Rain, spray and sun must be kept off a drone's batteries and electronics by this cover, 100 a year, which carries only wind and handling. With x lengthwise, the nose toward -x, and z up from its rim, the rim meets a sponge seal for a 1.5 mm edge and follows the lower hull, whose corners in each quarter are (222, 27), (236, 51), (213, 100), (188, 109), (162, 135), (152, 159), (100, 176) and (60, 152), cut back to y = 118 where x is under 76. Brackets inside take M3 screws near (±79, ±141, 14) and (±178, ±113, 14), on faces that lean inward by 12° and 17°. A hatch frame with a lip of 240 × 172 mm and an underside of 250 mm radius, its crown at z = 100, is bonded on top, and two antennas with 11 mm stems stand at (143, ±138) on 23 mm feet, which are bonded on too.

A large thin cover at 100 a year suits thermoforming, which needs one single-sided mould. ASA keeps its colour and toughness in sunlight.

The shape has to leave that mould. Walls lean by 17°, and those of the waist by 12°, the same as the brackets behind them. Corners are rounded by up to 24 mm and the shoulder by 22 mm, so that the sheet doesn't thin too far as it is drawn 108 mm deep, with 8 mm to trim off below the rim. The formed wall is about 1.45 mm, which fits the edge seal.

The roof is arched at 250 mm radius to suit the hatch frame; the arch also stiffens it and sheds water. A low bead runs along the crown before and behind the hatch, and the nose has a panel sunk by 1.5 mm.

After forming, the rim and a 241 × 173 mm hatch opening are trimmed. Screw holes are 4 mm for M3, to allow for shrinkage, and the antenna ports 12 mm. Ports of 11 mm would leave the antennas' 11 mm stems no play where they reach through the sloping wall; 12 mm gives them 0.5 mm all round, and the 23 mm feet still hide the ports.

CAD program (CadQuery, mm):

```python
"""Canopy."""

from math import cos, radians, sin, sqrt, tan
import cadquery as cq

QUADRANTS = [(1, 1), (-1, 1), (-1, -1), (1, -1)]
BRACKET_REACH, LOBE_POST_Y, DIAGONAL_SCREW = 16, 141, (181, 116)
RIM = [(222, 27), (236, 51), (213, 100), (188, 109), (162, 135), (152, 159), (100, 176), (60, 152)]
RIM_R, RIM_HOLLOW_R, TRIM = 24, 12, 8
WAIST_X, WAIST_Y, WAIST_R, WAIST_DRAFT = 76, 118, 7, 12
CANOPY_H, CANOPY_DRAFT, ROOF_R, SHOULDER_R, CANOPY_WALL = 100, 17, 250, 22, 1.45
NOSE_PANEL, NOSE_PANEL_Z, NOSE_PANEL_RAMP, SPINE_X, SPINE_R, SPINE_H = (54, 42, 1.5), 38, 6.5, (132, 174), 5, 0.8
BRACKET_SCREW = 14
CANOPY_SCREW_HOLE = 4
CANOPY_OPENING = (241, 173, 10.5)
GNSS_AT = (143, 138)
GNSS_PORT = 12  # 0.5 mm of play all round the antenna's stem


def mirrored(angle, sx, sy):
    return (angle if sx > 0 else 180 - angle) * sy


def two(x, y):
    return [(x, y), (x, -y)]


def turned(x, y, angle):
    return cq.Location(cq.Vector(x, y, 0), cq.Vector(0, 0, 1), angle)


def shifted(x, y, z):
    return cq.Location(cq.Vector(x, y, z))


def tilted(angle):
    return cq.Location(cq.Vector(0, 0, 0), cq.Vector(0, 1, 0), angle)


LOBE_BRACKETS = [turned(sx * (WAIST_X + BRACKET_REACH), sy * LOBE_POST_Y, mirrored(180, sx, sy)) for sx, sy in QUADRANTS]
DIAGONAL_BRACKETS = [turned(sx * DIAGONAL_SCREW[0], sy * DIAGONAL_SCREW[1], mirrored(45, sx, sy)) * shifted(-BRACKET_REACH, 0, 0) for sx, sy in QUADRANTS]
BRACKETS = [(p, WAIST_DRAFT) for p in LOBE_BRACKETS] + [(p, CANOPY_DRAFT) for p in DIAGONAL_BRACKETS]


def bracket_corner(draft):
    """From the screw in the bracket's foot to the outer face of its leg, at the rim's level."""
    return BRACKET_REACH - (CANOPY_WALL + 0.1) / cos(radians(draft))


def bracket_face(draft):
    """On the bracket's leg at its screw, Z outward."""
    return shifted(bracket_corner(draft), 0, 0) * tilted(-draft) * shifted(0, 0, BRACKET_SCREW) * tilted(90)


CANOPY_SCREWS = [place * bracket_face(draft) * shifted(0, 0, CANOPY_WALL + 0.1) for place, draft in BRACKETS]


def all_round(quarter):
    half = quarter + [(-x, y) for x, y in quarter[::-1]]
    return half + [(-x, -y) for x, y in half]


def drawn_in(corners, by, z):
    ring = [cq.Vector(x, y, z) for x, y in corners]
    inward = [cq.Vector(0, 0, 1).cross(p - ring[k - 1]).normalized() for k, p in enumerate(ring)]
    return [p + (a + b) * (by / (1 + a.dot(b))) for p, a, b in zip(ring, inward, inward[1:] + inward[:1])]


def rising_from(feet):
    """Picks the edges that rise from the given points of the trimmed foot."""

    def picked(edge):
        foot, head = sorted((edge.startPoint(), edge.endPoint()), key=lambda p: p.z)
        return head.z > 0.01 - TRIM and any((foot - p).Length < 0.01 for p in feet)

    return picked


def bulges(ring, k):
    return (ring[k] - ring[k - 1]).cross(ring[(k + 1) % len(ring)] - ring[k]).z > 0


def roof(lift, crown=0):
    """All that lies under the canopy's arch, raised by lift."""
    end = cq.Plane(origin=(-300, 0, crown - ROOF_R), xDir=(0, 0, -1), normal=(1, 0, 0))
    return cq.Workplane(end).circle(ROOF_R + lift).extrude(600)


def waist(inset, height, draft):
    foot = -TRIM - 2
    low, high = (z * tan(radians(draft)) + inset / cos(radians(draft)) for z in (foot, height))
    notch = (
        cq.Workplane("XY", origin=(0, WAIST_Y + 50, foot))
        .rect(2 * (WAIST_X + low), 2 * (50 + low))
        .workplane(offset=height - foot)
        .rect(2 * (WAIST_X + high), 2 * (50 + high))
        .loft(ruled=True)
        .edges("not #Z")
        .fillet(WAIST_R + inset)
    )
    return notch.union(notch.rotate((0, 0, 0), (0, 0, 1), 180))


def walls(inset, height, draft, top):
    """The rim drawn up with draft and rounded corners. It starts below the rim, where the formed sheet is trimmed."""
    low, high = (drawn_in(all_round(RIM), z * tan(radians(draft)) + inset / cos(radians(draft)), z) for z in (-TRIM, height))
    sides = [[low[k - 1], low[k], high[k], high[k - 1]] for k in range(len(low))]
    faces = [cq.Face.makeFromWires(cq.Wire.makePolygon(ring, close=True)) for ring in (low[::-1], high, *sides)]
    block = cq.Workplane(obj=cq.Solid.makeSolid(cq.Shell.makeShell(faces))).intersect(top)
    bulging = [p for k, p in enumerate(low) if bulges(low, k)]
    hollow = [p for k, p in enumerate(low) if not bulges(low, k)]
    block = block.edges().filter(rising_from(bulging)).fillet(RIM_R - inset)
    return block.edges().filter(rising_from(hollow)).fillet(RIM_HOLLOW_R + inset)


def nose_panel(inset):
    """The sunk panel on the nose. Its ramps are flatter than the wall leans, so it leaves the tool."""
    (length, width, depth), lean = NOSE_PANEL, radians(CANOPY_DRAFT)
    wall = cq.Plane(
        origin=(NOSE_PANEL_Z * tan(lean) - RIM[0][0], 0, NOSE_PANEL_Z),
        xDir=(sin(lean), 0, cos(lean)),
        normal=(-cos(lean), 0, sin(lean)),
    )
    inner, outer = -2 * NOSE_PANEL_RAMP, 2 * NOSE_PANEL_RAMP / 5
    return (
        cq.Workplane(wall)
        .workplane(offset=-depth - inset)
        .rect(length + inner, width + inner)
        .workplane(offset=depth + depth / 5)
        .rect(length + outer, width + outer)
        .loft(ruled=True)
    )


def spine(inset):
    """The bead along the crown, ahead of the hatch and behind it."""
    start, end = SPINE_X
    k = SPINE_R * sqrt(0.5)
    bead = (
        cq.Workplane("XZ", origin=(0, 0, CANOPY_H + SPINE_H - SPINE_R - inset))
        .moveTo(start, 0)
        .threePointArc((start + SPINE_R - k, -k), (start + SPINE_R, -SPINE_R))
        .lineTo(end - SPINE_R, -SPINE_R)
        .threePointArc((end - SPINE_R + k, -k), (end, 0))
        .close()
        .revolve(360, (0, 0, 0), (1, 0, 0))
    )
    return bead.union(bead.rotate((0, 0, 0), (0, 0, 1), 180))


def canopy_body(inset):
    dome = walls(inset, CANOPY_H + 1, CANOPY_DRAFT, roof(-inset, CANOPY_H))
    dome = dome.faces(">Z").edges().fillet(SHOULDER_R - inset)
    notch = waist(inset, CANOPY_H, WAIST_DRAFT)
    notch_body = cq.Compound.makeCompound(notch.solids().vals())
    notch_edges = cq.Compound.makeCompound(notch.edges().vals())

    def waist_outline(edge):
        """Where the notch breaks through the dome's skin, without the trimmed foot."""
        middle = edge.positionAt(0.5)
        point = cq.Vertex.makeVertex(*middle.toTuple())
        return middle.z > 1 - TRIM and notch_body.distance(point) < 0.01 < notch_edges.distance(point)

    dome = dome.cut(notch).edges().filter(waist_outline).fillet(WAIST_R - inset)
    return dome.cut(nose_panel(inset)).union(spine(inset))


canopy = canopy_body(0).cut(canopy_body(CANOPY_WALL))
canopy = canopy.cut(cq.Workplane("XY", origin=(0, 0, -TRIM)).box(500, 400, 2 * TRIM))

opening_x, opening_y, opening_r = CANOPY_OPENING
opening = (
    cq.Workplane("XY", origin=(0, 0, 10))
    .rect(opening_x, opening_y)
    .extrude(CANOPY_H)
    .edges("|Z")
    .fillet(opening_r)
)
ports = (
    cq.Workplane("XY", origin=(0, 0, 10))
    .pushPoints(two(*GNSS_AT))
    .circle(GNSS_PORT / 2)
    .extrude(CANOPY_H)
)
screws = cq.Workplane("XY").pushPoints(CANOPY_SCREWS).cylinder(8, CANOPY_SCREW_HOLE / 2)

result = canopy.cut(opening).cut(ports).cut(screws)
```
